A fitter shortens an air cylinder's stroke by screwing this nut along the tail of its rod.

Measured from the shoulder where the plain 20 mm rod ends, positive to the rear:
- M16 × 1.5 thread from 2.5 to 79.5 mm.
- The nut's front face must be settable from +3.5 to −47.5, and must come to a positive stop there.
- A bought-size thin nut, 8 mm thick and 24 across flats, locks it from behind at 50 N m and must sit fully on the thread. None of that torque may pass along the rod to the piston.
- The front face carries a plastic bumper: flange 35 mm across, collar 26 mm across and 6 long with a 26.8 mm snap bead 3.8 mm behind the flange.
- The bumper passes on blows of 4.4 kN.
- Make 10,000 a year.

The face has to pass 47.5 mm in front of the shoulder, where there is no thread. So the nut is a sleeve: its first 47.5 mm is bored 20.5 mm to slide over the plain rod, and the step at the end of the bore is the positive stop. With 8 mm left for the lock nut, the length comes to 68 mm, and 18 mm of thread is still engaged at the forward end.

It is turned from 11SMnPb30 bar, which cuts cleanly in a deep bore, then plated. The body is 38 mm across, with a 35 mm nose that matches the bumper. A 26 mm seat, 6 deep, takes the collar, and a 27 mm groove catches its bead, leaving 4 mm of wall.

Six flats at the rear, 36 across and 10 long, let a thin spanner take the 50 N m. The smaller lock nut leaves that spanner room.

The part in CadQuery (millimetres):

```python
"""Stop nut. z = 0 is the face that backs the bumper."""

import math

import cadquery as cq

STROKE = 100
ADJUST = 50  # the stop nut shortens the stroke by up to this
STOP_GAP = STROKE + 1  # bumper to rear boss, with the rod retracted and the stop nut right back
EDGE = 0.5  # broken edges and lead-in chamfers
FINE_EDGE = 0.3
ROD_LEAD = 1.5  # lead-in for the rod seals and the rod O-ring
END_M = 16
STOP_D, STOP_L, STOP_EDGE = 38, 68, 0.8
STOP_NOSE_D, STOP_NOSE_L = 35, 20
STOP_AF = 36
STOP_HEX_L = 10
STOP_BORE = 20.5  # passes over the plain rod
BUMPER_T = 5
COLLAR_D, COLLAR_L = 26, 6  # the bumper's collar, which stands on the floor of its seat
BEAD_L = 2.6
BEAD_GROOVE_D, BEAD_GROOVE_W = 27, 2
STOP_TRAVEL = STOP_GAP - STROKE + ADJUST
SHOULDER_AHEAD = BUMPER_T - ROD_LEAD  # of the stop nut's face: the rod's full diameter ends at the bumper's face
STOP_BORE_L = STOP_TRAVEL - SHOULDER_AHEAD  # leaves one diameter of thread engaged at the shortest stroke
BEAD_AT = COLLAR_L - BEAD_L


def rims(body, *places):
    """The round edges at those places, each given as (diameter, z)."""
    return body.edges("%CIRCLE").filter(
        lambda e: any(abs(2 * e.radius() - d) < 0.01 and abs(e.Center().z - z) < 0.01 for d, z in places)
    )


step = (STOP_D - STOP_NOSE_D) / 2
nut = (
    cq.Workplane("XZ")
    .polyline([
        (0, 0),
        (STOP_NOSE_D / 2, 0),
        (STOP_NOSE_D / 2, STOP_NOSE_L),
        (STOP_D / 2, STOP_NOSE_L + step),
        (STOP_D / 2, STOP_L),
        (0, STOP_L),
    ])
    .close()
    .revolve(360, (0, 0), (0, 1))
)
nut = rims(nut, (STOP_D, STOP_L)).chamfer(STOP_EDGE)
nut = nut.faces("<Z").workplane().cboreHole(STOP_BORE, COLLAR_D, COLLAR_L, STOP_BORE_L)

bead_groove = cq.Workplane("XY").workplane(offset=BEAD_AT).circle(BEAD_GROOVE_D / 2).extrude(BEAD_GROOVE_W)
nut = nut.cut(bead_groove)
nut = nut.faces(">Z").workplane().hole(END_M)

nut = rims(nut, (STOP_NOSE_D, 0)).chamfer(FINE_EDGE)
nut = rims(nut, (COLLAR_D, 0), (STOP_BORE, COLLAR_L), (END_M, STOP_L)).chamfer(EDGE)

# six spanner flats
flats = (
    cq.Workplane("XY")
    .workplane(offset=STOP_L - STOP_HEX_L)
    .circle(STOP_D)
    .polygon(6, STOP_AF / math.cos(math.pi / 6))
    .extrude(STOP_HEX_L)
)
result = nut.cut(flats)
```
